Between a motor-driven hub and the oval cam of a strain wave gear, this coupling piece passes 4.1 Nm at up to 5,500 rpm while the two axes stand as much as 0.3 mm apart. Both neighbours have two opposite slots, 8 mm wide, 3.2 deep and open outward from a 16 mm radius, with the cam's pair at a right angle to the hub's; their faces are 2.3 mm apart, and the hub's 25 mm barrel passes through the middle. The cam carries a ball bearing whose balls run on a 53.25 mm circle and should keep their grease, all inside a 61.3 mm cup. Play in the slots shows up as backlash, and 6,000 pieces are needed a year.

Two pairs of lugs at right angles, one on each face, let the disc slide one way in the hub and the other way in the cam. That shape is slow to mill but presses well from powder, with a punch for each level. The steel is sinter-hardened against sliding wear, and only the lugs' flanks are ground.

They are 7.96 wide, which leaves 0.04 mm of play. At 2.8 high they stay 0.4 within the slots' depth. They reach from 17.5 to 21 mm radius, so each carries 4,060 / (2 x 19.25) = 105 N, a light load.

The web is 2 mm thick and leaves 0.3 of end play. Its bore of 26.5 clears the barrel by 0.75 a side, more than the offset. The rim, 53 across, reaches almost to the ball circle and holds grease in the bearing.

CAD program (FreeCAD, mm):

```python
"""Oldham disc."""

import FreeCAD as App
import Part
from FreeCAD import Vector

BREAK = 0.3  # small chamfer
SLOT_W = 8
DISC_D, DISC_T, DISC_BORE_D = 53, 2, 26.5  # its rim keeps the grease in the bearing
LUG_W, LUG_H, LUG_CORNER_R = SLOT_W - 0.04, 2.8, 1
LUG_FROM, LUG_TO = 17.5, 21


def slot_pair(width, start, end, corner_r, turn, z, height):
    """Two opposite slots or lugs of the coupling."""
    block = Part.makeBox(end - start, width, height, Vector(start, -width / 2, z))
    corners = [e for e in block.Edges if e.BoundBox.ZLength > height / 2]
    block = block.makeFillet(corner_r, corners)
    return [block.rotated(Vector(0, 0, 0), Vector(0, 0, 1), turn + a) for a in (0, 180)]


lug_w = LUG_W

disc = Part.makeCylinder(DISC_D / 2, DISC_T)
disc = disc.cut(Part.makeCylinder(DISC_BORE_D / 2, DISC_T + 2, Vector(0, 0, -1)))
hub_lugs = slot_pair(lug_w, LUG_FROM, LUG_TO, LUG_CORNER_R, 0, -LUG_H, LUG_H)  # slide in the hub
cam_lugs = slot_pair(lug_w, LUG_FROM, LUG_TO, LUG_CORNER_R, 90, DISC_T, LUG_H)  # slide in the cam
disc = disc.multiFuse(hub_lugs + cam_lugs).removeSplitter()
lug_ends = [
    e for e in disc.Edges
    if abs(e.CenterOfMass.z + LUG_H) < 1e-4 or abs(e.CenterOfMass.z - DISC_T - LUG_H) < 1e-4
]
disc = disc.makeChamfer(BREAK, lug_ends)

result = disc
Part.show(result)
```
